- Rear shell of the tilted screen head on a serving robot.
- Datum: centre of the screen's face; x across, y up the slope, z out of the screen, in mm.
- Front frame: outline 300 × 206 with full corners, joint at z −10. Its screw bosses end at z −13, at x ±62, y 80.5 and x ±42, y −80.5.
- Steel bracket: flat at z −34. Holes of 4.5 at x ±33, y −25, 5 and 35, holes of 3.7 at x ±33, y −48, a cable port of 46 × 44 at y −20, and slots of 4 × 10 for cable ties at x ±6 and ±16, y 24.
- Processor board: holes at x ±55, y −50 and 16, rear face at z −24.
- One person fits the head, working from behind.
- People press the screen, up to 50 N. Radio must pass through.
- 4,000 a year.

Because a radio antenna sits inside, metal is out. ABS at 2.5 mm makes a shell that is 24 deep, with broadly rounded edges, and it draws straight off its core.

One person can't hold the head and drive screws, so two pegs stand 4 out of the back. They are 3.2 at the tip and hook into the bracket's 3.7 holes, which carries the head meanwhile. Six bosses behind the bracket's holes then take thread-forming screws, and the flat back passes a push on the screen straight to the steel.

Four wells let the front frame be screwed on from behind, so its face stays clean. Four more bosses hold the board at z −24. A tongue about 1 thick stands 1.8 into the front frame and keeps the seam in line. The cable port repeats the bracket's, and a second opening above it leaves room for cable ties.

The model, in FreeCAD:

```python
"""Head back."""

import math
import FreeCAD as App
import Part
from FreeCAD import Vector

UP = Vector(0, 0, 1)
DOWN = Vector(0, 0, -1)
SIDES = (-1, 1)


def pairs(*spots):
    """Each spot on the left and on the right."""
    return [(side * x, *rest) for x, *rest in spots for side in SIDES]


DRAFT = 1
BOSS_D, PILOT_D, PASS_D, WELL_D, WELL_FLOOR = 7.5, 2.8, 4.3, 8, 2.5  # for ST3.5 screws
LIP = 1.2
LIP_H = 2.5
HEAD_W, HEAD_L, HEAD_T, HEAD_N, BEZEL_T, HEAD_EDGE, HEAD_WALL = 300, 206, 34, 4.2, 10, 19, 2.5
BEZEL_SCREWS, BEZEL_SEAT_Z, THROAT_SCREWS = pairs((62, 80.5), (42, -80.5)), -13, pairs((33, -25), (33, 35))
HEAD_SCREWS, HEAD_PEGS, PEG_D = pairs((33, 5)), pairs((33, -48)), 3.5
HEAD_PORT, HEAD_PORT_Y, PROCESSOR_Z, PROCESSOR_SCREWS = (46, 44), -20, -24, pairs((55, -50), (55, 16))
HEAD_TIE_Y = 24


def spaced(points, count):
    """So many points at even steps along a fine polyline."""
    run = [0.0]
    for a, b in zip(points, points[1:]):
        run.append(run[-1] + math.dist(a, b))
    spots = [points[0]]
    i = 0
    for k in range(1, count - 1):
        s = run[-1] * k / (count - 1)
        while run[i + 1] <= s:
            i += 1
        t = (s - run[i]) / (run[i + 1] - run[i])
        spots.append(tuple(u + (v - u) * t for u, v in zip(points[i], points[i + 1])))
    return spots + [points[-1]]


def spline(points, start, end):
    """A cubic spline through points at parameters 0, 1, 2..., with these exact end derivatives."""
    last = len(points) - 1
    # a sixth of the second derivative at each point, from a tridiagonal system
    bends = [points[1] - points[0] - start]
    bends += [points[k + 1] - points[k] * 2 + points[k - 1] for k in range(1, last)]
    bends.append(end - points[last] + points[last - 1])
    diagonal = [2.0] + [4.0] * (last - 1) + [2.0]
    for k in range(1, last + 1):
        bends[k] = bends[k] - bends[k - 1] * (1 / diagonal[k - 1])
        diagonal[k] -= 1 / diagonal[k - 1]
    bends[last] = bends[last] * (1 / diagonal[last])
    for k in range(last - 1, -1, -1):
        bends[k] = (bends[k] - bends[k + 1]) * (1 / diagonal[k])
    poles = [points[0], points[0] + start * (1 / 3)]
    poles += [points[k] - bends[k] for k in range(1, last)]
    poles += [points[last] - end * (1 / 3), points[last]]
    curve = Part.BSplineCurve()
    curve.buildFromPolesMultsKnots(poles, [4] + [1] * (last - 1) + [4], [float(k) for k in range(last + 1)], False, 3)
    return curve.toShape()


def arch(place, n):
    """Half a superellipse; place(u, v) puts its unit points in space."""
    fine = []
    for k in range(361):
        t = math.pi * k / 360
        r = (abs(math.cos(t)) ** n + abs(math.sin(t)) ** n) ** (1 / n)
        fine.append((math.cos(t) / r, math.sin(t) / r))
    points = spaced(fine, 17)
    step = math.dist(points[0], points[1])
    ways = [(place(*b) - place(*a)) * (step / math.dist(a, b)) for a, b in (fine[:2], fine[-2:])]
    return spline([place(*p) for p in points], *ways)


def oval(half, rear, front, mid, z, ns):
    """A level ring of two arches, widest at y = mid."""
    return Part.Wire([
        arch(lambda u, v: Vector(half * u, mid + (front - mid) * v, z), ns[1]),
        arch(lambda u, v: Vector(-half * u, mid + (rear - mid) * v, z), ns[0]),
    ])


def quarter(start, end, count=7):
    """Inset and height, 0 to 1, along a rounded edge between two angles."""
    angles = [math.radians(start + (end - start) * k / (count - 1)) for k in range(count)]
    return [(1 - math.cos(a), math.sin(a)) for a in angles]


def rounding(count=7):
    """A rounded edge that starts with draft and meets its flat at a slight angle."""
    points = quarter(4, 82, count)
    return [tuple((p[c] - points[0][c]) / (points[-1][c] - points[0][c]) for c in (0, 1)) for p in points]


def peg(at, way, d, length, draft=DRAFT):
    """A boss or core pin: d across at its tip, growing along way."""
    if draft:
        return Part.makeCone(d / 2, d / 2 + length * math.tan(math.radians(draft)), length, Vector(at), way)
    return Part.makeCylinder(d / 2, length, Vector(at), way)


def bores(spots, way, d, length):
    return [peg(Vector(at) - way * 0.2, way, d, length + 0.2, 0) for at in spots]


def pilots(spots, way, depth, d=PILOT_D):
    """Cored holes for thread-forming screws."""
    return [peg(Vector(at) - way * 0.2, way, d, depth + 0.2, -DRAFT / 2) for at in spots]


def well_walls(spots, way, length):
    """Screw wells seen from inside a cover; each spot is the face that the well bears on."""
    return [peg(at, way, WELL_D + 4, length) for at in spots]


def well_holes(spots, way, length, d=PASS_D):
    return [peg(Vector(at) + way * WELL_FLOOR, way, WELL_D, length).fuse(bores([at], way, d, WELL_FLOOR + 1)[0]) for at in spots]


def head_ring(inset, z):
    return oval(HEAD_W / 2 - inset, inset - HEAD_L / 2, HEAD_L / 2 - inset, 0, z, (HEAD_N, HEAD_N))


def head_spigot():
    """The head back's tongue"""
    rings = [head_ring(HEAD_WALL - LIP + more, z - BEZEL_T) for more, z in ((0.1, -1), (0.2, LIP_H - 0.7))]
    return Part.makeLoft(rings, True, True)


def body(wall):
    top = LIP_H * bool(wall) - BEZEL_T
    rings = [head_ring(wall + (HEAD_EDGE - wall) * i, top - (HEAD_T - wall + top) * h) for i, h in rounding()]
    return Part.makeLoft(rings, True, False, False, 8)


def port(width, length, y):
    """A rounded opening through the floor."""
    box = Part.makeBox(width, length, HEAD_WALL, Vector(-width / 2, y - length / 2, -HEAD_T))
    return box.makeFillet(5, [e for e in box.Edges if e.BoundBox.ZLength > HEAD_WALL / 2])


mounts = [(x, y, 8.5 - HEAD_T) for x, y in HEAD_SCREWS + THROAT_SCREWS]
rim = [(x, y, BEZEL_SEAT_Z) for x, y in BEZEL_SCREWS]
board = [(x, y, PROCESSOR_Z) for x, y in PROCESSOR_SCREWS]

back = body(0).fuse(head_spigot()).removeSplitter()
back = back.cut(body(HEAD_WALL))
pegs = [peg((x, y, -HEAD_T - 4), UP, PEG_D - 0.3, 4.5, 2) for x, y in HEAD_PEGS]  # hold the head on its bracket for the screws
bosses = [peg(at, DOWN, BOSS_D, at[2] + HEAD_T - 1.5) for at in mounts + board] + well_walls(rim, DOWN, BEZEL_SEAT_Z + HEAD_T - 2)
back = back.multiFuse(pegs + bosses).removeSplitter()
holes = pilots([(x, y, -HEAD_T) for x, y, _ in mounts], UP, 10) + well_holes(rim, DOWN, 25) + pilots(board, DOWN, 8.4)
for hole in holes:
    back = back.cut(hole)
# cable port and room for the ties
back = back.cut(port(*HEAD_PORT, HEAD_PORT_Y))
back = back.cut(port(HEAD_PORT[0], 14, HEAD_TIE_Y))

result = back.removeSplitter()
Part.show(result)
```
